Job: carry a humanoid's upper-arm yaw drive below its shoulder roll drive. One design should fit both arms; we build 300 a year.

Datum: the point where the roll axis (x, forward) meets the yaw axis (z, up).

Roll output: faces forward at x = 31.5. Pilot 20 mm, 2 mm high; six M4 threads evenly on 32 mm, the first 30 degrees from straight down; three 4 mm pins on 36 mm, standing out 3 mm, the first pointing down.

Yaw drive: an 81 mm drum, output facing down at z = -134. It is held at its rear flange, z = -88, with a 69 mm pilot up to z = -80, four M3 and two 3 mm dowels on 75 mm: the M3 at 45 degrees to the fore-and-aft line, the dowels at left and right. Two cable sockets, 20 mm long, open upward 23 mm from its axis, 45 degrees either side of straight back.

Behind x = 28, keep 67 mm round the roll axis free for the shoulder.

The shoulder can load the yoke with 75 N m, sideways or fore and aft.

The roll output looks forward and the yaw drive hangs below and behind it, so the yoke is a bar that comes down in front and ends in a cup. I mill it from 7075 in one piece, since a joint between bar and cup would sit where the bending is high.

The bar is 44 mm wide and 14 mm thick. Fore-and-aft bending is the hard case: 75 N m over 44 x 14²/6 mm³ is about 52 MPa. A 20 mm radius leads the bar into the cup's top and still stays outside the shoulder's sweep.

The cup is 86 mm across with an 81.6 mm bore, so its wall is 2.2 mm and the drum has 0.3 mm of air. The drive's flange seats against a 12 mm deep top with the M3 threads and dowel holes. Two windows in the thin roof let the plugs reach their sockets. The M4 heads are sunk 5 mm into the bar's front. The yoke is symmetrical left to right, so it serves both arms.

The part in build123d (millimetres):

```python
"""Arm yoke. A bar from the roll output down to a cup that holds the yaw drive. It serves both sides."""

import math
from types import SimpleNamespace as Sizes
from build123d import *

HIP_Y, HIP_DROP, HIP_AHEAD, LEG_OUT = 87.5, 174, 39.5, 115
CHEST_X = 5.5
ROLL_OUT, ROLL_DOWN = 56.5, 16.5
YAW_DROP, ELBOW_DROP, ELBOW_AHEAD = 134, 198, 18.5
LEAD, EDGE = 0.5, 0.3  # lead-in chamfers, large and small
SLIP = 0.04
CLEAR = {2: 2.4, 2.5: 2.9, 3: 3.4, 4: 4.5, 5: 5.5, 6: 6.6}
LARGE = Sizes(
    name="Large", d=108, length=74, pilot=93.6, nose=0.5, mount=11, rim=68, wall=2, ring=8,
    tie=4, ties=8, tie_circle=101, tie_length=65, case_screw=(2, 12), dowel=(4, 20), dowel_out=5, front_dowels=4,
    spigot=35, spigot_h=2.5, bolt=6, bolt_circle=50, bolt_aside=28, planets=4, pin=10, pin_length=28, needle=1.5,
    bearing=(70, 90, 10), bearing_z=2.5, shoulder=2.5, retainer=2.6, retainer_step=1, retainer_screw=(4, 10), retainer_circle=(62, 8, 22.5),
    flange=3.5, gear_flange=2.5, gear_sleeve=90, module=1, pinion=27, annulus=81, shift=-0.2, pinion_w=10, fine_module=1, wheel_w=6,
    stator=92, air_gap=69, magnets=58, stack=22, winding=(3.3, 3.5), back_iron=3, rotor_bearing=(20, 32, 7), seat_z=40.5, core=14, hollow=12, mouth=13.5,
    board=86, boss_circle=64, phase_r=39, phase_pin=3, pad=(43, 70, 0.5), socket_r=33, contacts=4,
    wall_holes=(99.5, 5.5, 48), rotor_disc=(41, 56), output_disc=30, codes=((64, 1.28), (32, 1.28)))  # the discs' pole pairs and pole width
SMALL = Sizes(
    name="Small", d=81, length=54, pilot=69, nose=1, mount=8, rim=46, wall=1.5, ring=7,
    tie=3, ties=4, tie_circle=75, tie_length=45, case_screw=(2, 12), dowel=(3, 16), dowel_out=4, front_dowels=2,
    spigot=20, spigot_h=2, bolt=4, bolt_circle=32, bolt_aside=30, planets=3, pin=4, pin_length=32, needle=1,
    bearing=(50, 66, 8), bearing_z=2.5, shoulder=1.5, retainer=1.8, retainer_step=0, retainer_screw=(2.5, 8), retainer_circle=(43, 3, 30),
    flange=5, gear_flange=1.5, gear_sleeve=55.5, module=0.8, pinion=15, annulus=60, shift=0.4, pinion_w=6.5, fine_module=0.4, wheel_w=7.5,
    stator=68, air_gap=50, magnets=42, stack=12, winding=(3, 2.2), back_iron=3.5, rotor_bearing=(10, 15, 3), seat_z=33, core=2.5, mouth=2,
    board=64, boss_circle=44, phase_r=28.5, phase_pin=1.5, pad=(33, 48, 2), socket_r=23, contacts=2,
    wall_holes=(74.5, 4.2, 40), rotor_disc=(19.5, 34.5), output_disc=15.5, codes=((32, 1.5), (16, 1.28)))
FLOAT = 0.2
SPIGOT_H = 1.5
PIN_OUT = 4
NEEDLE_PLAY = 0.03
DOWEL_PLAY = 0.04
STAGE_T = 4
THRUST_T = 0.5
CIRCLIP_T = 1.2
CIRCLIP_LAND = 2.6
PLATE_T = 2.5
COVER_FLANGE = 2.8  # of a small drive, whose stator stands out of the housing into it
BOARD_T = 1.6
BOARD_ROOM = 2.7
SOCKET_ANGLE = 45
CONTACT_PITCH = 4
MAGNET_T, READ_GAP = 2, 1.3  # a code disc, and its way to the board: the chip and 0.4 of air
for s in (LARGE, SMALL):
    s.centres = s.module * (s.annulus - s.pinion) / 2
    s.planet_bore = s.pin + 2 * s.needle + NEEDLE_PLAY
    s.dowel_hole = round(s.dowel[0] + DOWEL_PLAY, 2)
    s.face = s.bearing[0] + 2 * s.shoulder
    s.bearing_end = s.bearing_z + s.bearing[2]
    s.gear_z = s.mount + s.flange
    s.case_z = s.gear_z + s.gear_flange
    s.retainer_z = s.bearing_end - s.retainer_step
    s.pinion_z = s.retainer_z + s.retainer + FLOAT
    s.wheel_z = s.pinion_z + s.pinion_w + (STAGE_T + 2 * FLOAT if s is LARGE else 0)
    s.plate_z = s.wheel_z + s.wheel_w + FLOAT
    s.teeth_end = s.plate_z - 0.1 if s is LARGE else s.wheel_z - 0.5
    s.sun_z, s.sun_end = s.wheel_z + (EDGE if s is LARGE else -0.5), s.plate_z + EDGE
    s.chamber = s.plate_z + THRUST_T
    s.dish_z = s.chamber if s is LARGE else s.plate_z + PLATE_T + 0.8
    s.pin_out = PIN_OUT if s is LARGE else s.pin_length - (s.plate_z + PLATE_T - FLOAT)
    s.stack_z = s.chamber + s.wall + 0.8 + s.winding[0]
    s.stack_end = s.stack_z + s.stack
    s.case_end = s.stack_end + FLOAT + SPIGOT_H if s is LARGE else s.rim - COVER_FLANGE
    s.seat_end = s.seat_z + 2 * s.rotor_bearing[2]
    s.boss_end = s.seat_end + (CIRCLIP_T + CIRCLIP_LAND if s is LARGE else 0)
    s.hub_z, s.hub_bore = math.ceil(s.boss_end + LEAD), s.rotor_bearing[0] - 1
    s.board_z = s.length - s.wall - BOARD_ROOM - BOARD_T
    s.magnet_z = s.board_z - READ_GAP - MAGNET_T
    s.shaft_end = s.magnet_z - 0.5
    s.socket = CONTACT_PITCH * s.contacts + 12
LARGE.pin_hole, SMALL.pin_hole = LARGE.pin + SLIP, SMALL.pin  # in the link on the output, for the planet pins' ends
ADAPTER_END = 86
YAW_FACE = -88
ROLL_FACE = -26
BRACKET_TOP = HIP_DROP + YAW_FACE
CRADLE_BACK = ROLL_FACE - HIP_AHEAD
THIGH_IN = -30
KNEE_FACE = THIGH_IN + LARGE.mount
PITCH_FACE = LEG_OUT + KNEE_FACE - ADAPTER_END
DRUM_IN = -19
DRUM = (-18, -122)
ANKLE_FACE = DRUM_IN + SMALL.mount
SHOULDER_FACE = -52
YOKE_FACE, YOKE_T, YOKE_W, CUP_D, CUP_TOP = 31.5, 14, 44, 86, -76
ELBOW_FACE = 20
X, Y, Z = Vector(1, 0, 0), Vector(0, 1, 0), Vector(0, 0, 1)


def polar(d, count, start=0.0):
    """Points spread evenly on a circle."""
    return [spoke(d / 2, start + 360 * k / count) for k in range(count)]


def spoke(r, angle, centre=(0, 0)):
    return centre[0] + r * math.cos(math.radians(angle)), centre[1] + r * math.sin(math.radians(angle))


def outline(corners, plane=Plane.XY):
    """A face from corners (u, v), or (u, v, radius) where they are rounded."""
    with BuildSketch(plane, mode=Mode.PRIVATE) as sketch:
        points = [c[:2] for c in corners]
        turn = sum(a[0] * b[1] - a[1] * b[0] for a, b in zip(points, points[1:] + points[:1]))
        Polygon(*points[::1 if turn > 0 else -1], align=None)
        for u, v, radius in (c for c in corners if len(c) > 2):
            fillet(sketch.vertices().sort_by_distance((u, v, 0))[0], radius)
    return sketch.sketch


def half_section(*corners):
    """The half section of a turned piece from corners (diameter, z), or (diameter, z, chamfer)."""
    plain, points = [Vector(c[0] / 2, c[1]) for c in corners], []
    for k, (corner, at) in enumerate(zip(corners, plain)):
        near = (plain[k - 1], plain[(k + 1) % len(plain)])
        points += [at + (p - at).normalized() * corner[2] for p in near] if len(corner) > 2 else [at]
    return outline([(p.X, p.Y) for p in points], Plane.XZ)


def holes(plane, points, d, depth, mouth=0.0, point=False, counterbore=None):
    """Cutters for holes that go in against the plane's normal; mouth is a 45 degree lead-in or countersink."""
    wide, deep = counterbore or (d + 2 * mouth, 0)
    corners = [(0, 0), (wide, 0), (wide, -deep), (d + 2 * mouth, -deep), (d, -deep - mouth), (d, -depth), (0, -depth - 0.18 * d * point)]
    with BuildPart(mode=Mode.PRIVATE) as cutter:
        revolve(half_section(*dict.fromkeys(corners)), Axis.Z)
    return [cutter.part.moved(plane.location * Pos(*p)) for p in points]


def cut(*cutters):
    for cutter in cutters:
        add(cutter, mode=Mode.SUBTRACT)


def top(z, at=Location()):
    """The plane at z that faces +z of a frame; under() faces -z."""
    return Plane(at * Pos(0, 0, z))


def under(z, at=Location()):
    return Plane(at * Pos(0, 0, z) * Rot(180, 0, 0))


def tie_points(s):
    return polar(s.tie_circle, s.ties, 180 / s.ties)


def bolt_points(s):
    return [p for aside in (s.bolt_aside, -s.bolt_aside) for p in polar(s.bolt_circle, s.planets, aside)]


def pin_points(s):
    return polar(2 * s.centres, s.planets)


def dowel_points(s, front):
    count = s.front_dowels if front else 2
    return polar(s.tie_circle, count, 180 / count)


def socket_places(s, z=0):
    """A drive's two sockets are wired alike: the chain comes in at one and goes on from the other."""
    return [Rot(0, 0, side * SOCKET_ANGLE) * Pos(s.socket_r, 0, z) for side in (-1, 1)]


def output_seat(s, at, depth, through=False):
    """Cutters for the face that lies on a drive's output: its pilot bore and its dowel holes, blind or right through."""
    return holes(top(0, at), [(0, 0)], s.spigot, depth, LEAD) + holes(top(0, at), pin_points(s), s.pin_hole, depth if through else PIN_OUT + 1, EDGE, point=not through)


def flank(y):
    """The plane at y on which side views (x, z) are drawn."""
    return Plane.XZ.offset(-y)


def bulkhead(x):
    """The plane at x on which front views (y, z) are drawn."""
    return Plane.YZ.offset(x)


def seat(origin, into, across, hand=1):
    """A drive's frame in a link: the middle of its output face, the way to its motor, and its x. hand = -1 is the right side."""
    return Plane(*[(v[0], hand * v[1], v[2]) for v in map(tuple, (origin, across, into))]).location


def rear_mount(s, at, thick=None):
    """Cutters for a ring round a drive's cover: pilot bore, threads for the tie screws, and holes for the dowels."""
    face, thick = under(s.rim, at), thick or s.ring
    return (holes(face, [(0, 0)], s.pilot, min(thick, s.length - s.rim + 2), EDGE) + holes(face, tie_points(s), s.tie, thick)
            + holes(face, dowel_points(s, False), s.dowel_hole, thick))


def disc(d, z0, z1, at=Location()):
    return Solid.make_cylinder(d / 2, z1 - z0, top(z0, at))


SEATS = {
    "hip yaw": (((0, HIP_Y, YAW_FACE), Z, -X), ((0, 0, BRACKET_TOP), Z, X)),
    "hip roll": (((ROLL_FACE, 0, 0), -X, Z), ((CRADLE_BACK, 0, 0), -X, Y)),
    "hip pitch": (((0, PITCH_FACE, 0), -Y, -X), ((0, PITCH_FACE - LEG_OUT, 0), -Y, -Z)),
    "knee": (((0, KNEE_FACE, 0), -Y, -Z), ((0, KNEE_FACE, 0), -Y, Z - X)),
    "ankle": (((DRUM[0], ANKLE_FACE, DRUM[1]), -Y, Z), ((0, ANKLE_FACE, 0), -Y, -X)),
    "shoulder pitch": (((0, SHOULDER_FACE, 0), -Y, Z), ((0, SHOULDER_FACE, 0), -Y, Z)),
    "shoulder roll": (((YOKE_FACE - CHEST_X, ROLL_OUT, -ROLL_DOWN), -X, Z), ((YOKE_FACE, 0, 0), -X, -Z)),
    "shoulder yaw": (((0, 0, -YAW_DROP), Z, -X), ((0, 0, 0), Z, X)),
    "elbow": (((ELBOW_AHEAD, ELBOW_FACE, -ELBOW_DROP), -Y, Z), ((0, ELBOW_FACE, 0), -Y, X))}
HELD, TURNED = ({axis: seat(*pair[k]) for axis, pair in SEATS.items()} for k in (0, 1))

roll, yaw, half, low = TURNED["shoulder roll"], HELD["shoulder yaw"], YOKE_W / 2, SMALL.mount - YAW_DROP
front = YOKE_FACE + YOKE_T
with BuildPart() as part:
    with BuildSketch(bulkhead(YOKE_FACE)):
        Circle(half)
        Rectangle(YOKE_W, -low, align=(Align.CENTER, Align.MAX))
    extrude(amount=YOKE_T)
    fillet(part.edges().group_by(Axis.X)[-1].filter_by(lambda e: e.center().Z > low + 1), 4)
    extrude(outline([(8, CUP_TOP), (YOKE_FACE, CUP_TOP, 20), (YOKE_FACE, CUP_TOP + 24), (front - 6, CUP_TOP + 24), (front - 6, low), (8, low)], flank(0)), half, both=True)
    with BuildSketch(top(low)) as plan:
        Circle(CUP_D / 2)
        Rectangle(front - 4, YOKE_W, align=(Align.MIN, Align.CENTER))
        fillet(plan.vertices().filter_by(lambda v: abs(abs(v.Y) - half) < 0.1 and v.X < front - 5), 6.5)
    extrude(amount=CUP_TOP - low)
    cut(disc(SMALL.d + 0.6, SMALL.mount, SMALL.rim, yaw), rear_mount(SMALL, yaw, CUP_TOP + YAW_DROP - SMALL.rim), output_seat(SMALL, roll, 3),
        holes(under(-YOKE_T, roll), bolt_points(SMALL), CLEAR[4], YOKE_T, counterbore=(7.5, 5)))
    with BuildSketch(top(CUP_TOP)):
        with Locations(*[Rot(0, 0, 180) * at for at in socket_places(SMALL)]):
            RectangleRounded(12, SMALL.socket + 6, 5.5)
    extrude(amount=-4, mode=Mode.SUBTRACT)

result = part.part
```
